Please design the bracket that closes the rear of an 86 mm square servo motor and carries its rear bearing and encoder. Datum: the joint face to the housing, on the shaft's axis, z rearward.

- Bearing 32 × 10, z −7 to 3, free to slide; behind it a wave washer 1.6 high, 50 N. Radial load 143 N. A 12 mm spindle passes through.
- Housing bore 77, 17 deep, in front. Cover bore 75, 5.5 deep, from z 13.5. Both joints IP65.
- Four M5 screws at (±38, ±24), driven from behind; four M2.5 cover screws at (±23, ±37).
- Encoder spring, 66.5 across, on two M2.5 screws at (0, ±30), seat at z 10.5.
- M3 earth screw at radius 30, −12°, driven from behind. Its lug, 5.7 wide, arrives from the front.
- Bare 230 V tabs reach radius 34 and z −5.7; keep 2.5 mm away.

We build 12,000 a year.

Two spigots, a bearing hub and an encoder recess in one piece, 12,000 times a year, suit die casting in A380, with the seats turned afterwards. The outer sides and the M5 pockets have no draft, so they are cast with stock and milled.

The hub reaches forward into the winding space, which saves length. Its seat is 32.02 mm, so the outer ring can slide. A 3 mm web with a 20 mm hole backs the wave washer, and six 2.5 mm ribs stiffen it.

Each spigot is 4.5 mm long and 0.04 mm under its bore. Its groove leaves 1.2 mm for a 1.5 mm O-ring, a 20% squeeze. The front spigot's mouth is bevelled at 45°, which keeps it 2.9 mm from the live tabs; a square mouth would come within about 2 mm.

The M5 heads sink into pockets open to the sides, on a 6 mm floor. An 11 × 7 mm slot in the web passes the earth lug, and a boss lengthens the earth screw's thread. Pockets 7.5 mm deep beside the front spigot thin the thick corners.

The part in CadQuery (millimetres):

```python
"""Rear bracket."""

import math
import cadquery as cq

CLEAR = {2: 2.4, 2.5: 2.9, 3: 3.4, 4: 4.5, 5: 5.5}  # ISO 273 medium
BODY_SCREW = 5
SMALL_SCREW = 2.5
EARTH_SCREW = 3
SIDE = 86
BRACKET_AT = 108.5
COVER_AT = 122
BRACKET_L = COVER_AT - BRACKET_AT
INNER_DRAFT = 4
CAST_FILLET = 1
LEAD_IN = 0.5
SPIGOT_SEAT, SPIGOT_L, SPIGOT_PLAY, SPIGOT_BORE = 77, 4.5, 0.04, 71
GLAND_DEPTH = 1.2
GLAND_W = 2
GLAND_FROM = 1.2
BODY_SCREWS = [(x, y) for x in (-38, 38) for y in (-24, 24)]
POCKET_W = 9.5
RIBS, RIB_T, RIB_CORNER_R = 6, 2.5, 2
RIM_POCKET_ID, RIM_WALL, RIM_POCKET_DEPTH, RIM_POCKET_R, RIM_DRAFT = 78.4, 1.5, 7.5, 1, 3  # cored out of the face that meets the housing
REAR_BEARING = (12, 32, 10, 18.4)
REAR_BEARING_AT = 101.5
FLOAT_PLAY = 0.02
REAR_WAVE = (31.6, 26.4, 0.4, 1.6)
BRACKET_CORNER, REAR_POCKET_FLOOR = 101, 6
REAR_HUB, REAR_WEB_T, REAR_SHAFT_HOLE, REAR_RIB_TOP = 38, 3, 20, 0
REAR_HUB_END = REAR_BEARING_AT - BRACKET_AT
REAR_WEB_FRONT = REAR_HUB_END + REAR_BEARING[2] + REAR_WAVE[3]
REAR_WEB_BACK = REAR_WEB_FRONT + REAR_WEB_T
ENCODER_RECESS = 69.5
SPIGOT_FLARE = 1.5  # the front spigot's mouth is bevelled away from the live phase tabs
EARTH_R, EARTH_ANGLE, EARTH_BOSS = 30, -12, 8  # the earth screw goes in from behind, once the bracket is on
EARTH_WAY_R, EARTH_WAY_ANGLE, EARTH_WAY = 29, 20, (11, 7)  # the lug passes the web here
COVER_SCREWS = [(x, y) for x in (-23, 23) for y in (-37, 37)]
COVER_SEAT = 75
MOUNT_AT = 119
MOUNT_SCREW_R = 30
MOUNT_BOSS = 7


def polar(radius, angle):
    return radius * math.cos(math.radians(angle)), radius * math.sin(math.radians(angle))


def lean(height, angle):
    """How far a face drafted by that angle moves over a height."""
    return height * math.tan(math.radians(angle))


def lathe(*points):
    """A solid revolved about z, through (diameter, z) points."""
    return cq.Workplane("XZ").polyline([(d / 2, z) for d, z in points]).close().revolve(360, (0, 0), (0, 1))


def spigot_points(seat, root, way):
    """The outside of a spigot with its O-ring gland, from its root to its tip."""
    d, gland = seat - SPIGOT_PLAY, seat - 2 * GLAND_DEPTH
    steps = [(d, 0), (d, GLAND_FROM), (gland, GLAND_FROM), (gland, GLAND_FROM + GLAND_W), (d, GLAND_FROM + GLAND_W), (d, SPIGOT_L - LEAD_IN), (d - LEAD_IN, SPIGOT_L)]
    return [(across, root + way * z) for across, z in steps]


def cored(plan, depth):
    """What a die's core leaves open: the plan sunk along its normal, drafted, with a fillet round its floor."""
    floor = cq.selectors.DirectionMinMaxSelector(plan.plane.zDir, True)
    return plan.extrude(depth, taper=INNER_DRAFT).faces(floor).edges().fillet(CAST_FILLET)


def level(z):
    return cq.Workplane("XY", origin=(0, 0, z))


POCKETS_AT = [(x + math.copysign(POCKET_W, x) / 2, y) for x, y in BODY_SCREWS]


def bracket_front_core():
    """The room round the rear bearing's hub, with the pockets between its ribs."""
    mouth, depth = REAR_HUB_END - 2 * LEAD_IN, REAR_RIB_TOP - REAR_HUB_END + 2 * LEAD_IN
    outer, hub = SPIGOT_BORE + 2 * lean(-SPIGOT_L - mouth, INNER_DRAFT), REAR_HUB - 2 * lean(2 * LEAD_IN, INNER_DRAFT)
    step, throat, flare_end = 2 * lean(depth, INNER_DRAFT), SPIGOT_BORE - 2 * lean(SPIGOT_FLARE, INNER_DRAFT), SPIGOT_FLARE - SPIGOT_L
    room = lathe((hub, mouth), (throat + 2 * (flare_end - mouth), mouth), (throat, flare_end), (outer - step, REAR_RIB_TOP), (hub + step, REAR_RIB_TOP))
    sectors = (
        cq.Sketch()
        .circle((outer - step) / 2 - LEAD_IN)
        .circle((hub + step) / 2 + LEAD_IN, mode="s")
        .parray(SPIGOT_BORE / 2, EARTH_ANGLE, 360, RIBS)
        .rect(SPIGOT_BORE / 2, RIB_T, mode="s")
        .reset()
        .parray(EARTH_R + EARTH_BOSS / 2, EARTH_ANGLE, 360, 1)
        .slot(EARTH_BOSS, EARTH_BOSS, mode="s")
        .reset()
        .clean()
        .vertices()
        .fillet(RIB_CORNER_R - LEAD_IN)
    )
    return room.union(cored(level(REAR_RIB_TOP).placeSketch(sectors), REAR_WEB_FRONT - REAR_RIB_TOP))


def earth_way():
    return (
        level(REAR_WEB_FRONT)
        .polarArray(EARTH_WAY_R, EARTH_WAY_ANGLE, 360, 1)
        .slot2D(*EARTH_WAY, 90)
        .extrude(REAR_WEB_T, taper=INNER_DRAFT)
    )


def bracket_rear_core():
    """The encoder's recess, with the two bosses for its spring mount."""
    mouth, seat = BRACKET_L + SPIGOT_L + 2 * LEAD_IN, MOUNT_AT - BRACKET_AT
    recess = cq.Workplane(cq.Plane((0, 0, mouth), (1, 0, 0), (0, 0, -1))).circle(ENCODER_RECESS / 2)
    bosses = (
        level(REAR_WEB_BACK)
        .polarArray(MOUNT_SCREW_R + MOUNT_BOSS / 2, 90, 360, 2)
        .slot2D(2 * MOUNT_BOSS + LEAD_IN, MOUNT_BOSS + LEAD_IN)
        .extrude(seat - REAR_WEB_BACK, taper=INNER_DRAFT)
    )
    return cored(recess, mouth - REAR_WEB_BACK).cut(bosses)


def rim_plans(inset):
    """The outlines of one quarter's rim pockets, drawn in by the inset."""
    side = (SIDE - RIB_T) / 2 - RIM_WALL
    middle = (RIB_T + side) / 2
    pockets = (
        cq.Sketch()
        .push([(middle, middle)])
        .rect(side - 2 * inset, side - 2 * inset)
        .reset()
        .circle(BRACKET_CORNER / 2 - RIB_T - inset, mode="i")
        .circle(RIM_POCKET_ID / 2 + inset, mode="s")
        .push(POCKETS_AT)
        .slot(POCKET_W, POCKET_W + 2 * RIM_WALL + 2 * inset, mode="s")
        .reset()
        .clean()
        .vertices()
        .fillet(RIM_POCKET_R - inset)
    )
    return [face.outerWire() for face in sorted(pockets, key=lambda f: f.Center().x)]


def rim_core(mouth, floor):
    """One pocket beside a spigot, from its mouth to its floor."""
    wires = [mouth.moved(cq.Location((0, 0, -LEAD_IN))), floor.moved(cq.Location((0, 0, RIM_POCKET_DEPTH)))]
    return cq.Workplane(obj=cq.Solid.makeLoft(wires, True)).faces(">Z").edges().fillet(CAST_FILLET / 2)


def bracket_rim_cores():
    """The pockets in the front face. They keep clear of the body screws, and a rib parts them in the middle of each side."""
    mouths, floors = rim_plans(0), rim_plans(lean(RIM_POCKET_DEPTH + LEAD_IN, RIM_DRAFT))
    upper, lower = [rim_core(mouth, floor) for mouth, floor in zip(mouths, floors)]
    return upper.union(lower).mirror("YZ", union=True).mirror("XZ", union=True)


seat = REAR_BEARING[1] + FLOAT_PLAY
bracket = (
    level(0)
    .rect(SIDE, SIDE)
    .extrude(BRACKET_L)
    .intersect(level(0).circle(BRACKET_CORNER / 2).extrude(BRACKET_L))
    .union(lathe((0, 0), *spigot_points(SPIGOT_SEAT, 0, -1), (REAR_HUB + RIB_T, -SPIGOT_L), (REAR_HUB + RIB_T, REAR_HUB_END), (0, REAR_HUB_END)))
    .union(lathe((0, BRACKET_L), *spigot_points(COVER_SEAT, BRACKET_L, 1), (0, BRACKET_L + SPIGOT_L)))
    .cut(bracket_front_core())
    .cut(bracket_rear_core())
    .cut(bracket_rim_cores())
    .cut(earth_way())
    .cut(lathe((0, REAR_HUB_END), (seat + 2 * LEAD_IN, REAR_HUB_END), (seat, REAR_HUB_END + LEAD_IN), (seat, REAR_WEB_FRONT),
               (REAR_SHAFT_HOLE, REAR_WEB_FRONT), (REAR_SHAFT_HOLE, REAR_WEB_BACK), (0, REAR_WEB_BACK)))
)

# Room for the heads of the body screws, open to the sides.
screw_pockets = level(REAR_POCKET_FLOOR).pushPoints(POCKETS_AT).slot2D(2 * POCKET_W, POCKET_W).extrude(BRACKET_L - REAR_POCKET_FLOOR)

result = (
    bracket.cut(screw_pockets)
    .copyWorkplane(level(BRACKET_L + SPIGOT_L))
    .pushPoints(BODY_SCREWS)
    .hole(CLEAR[BODY_SCREW])
    .pushPoints(COVER_SCREWS + [polar(MOUNT_SCREW_R, a) for a in (90, 270)])
    .hole(SMALL_SCREW)
    .pushPoints([polar(EARTH_R, EARTH_ANGLE)])
    .hole(EARTH_SCREW)
)
```
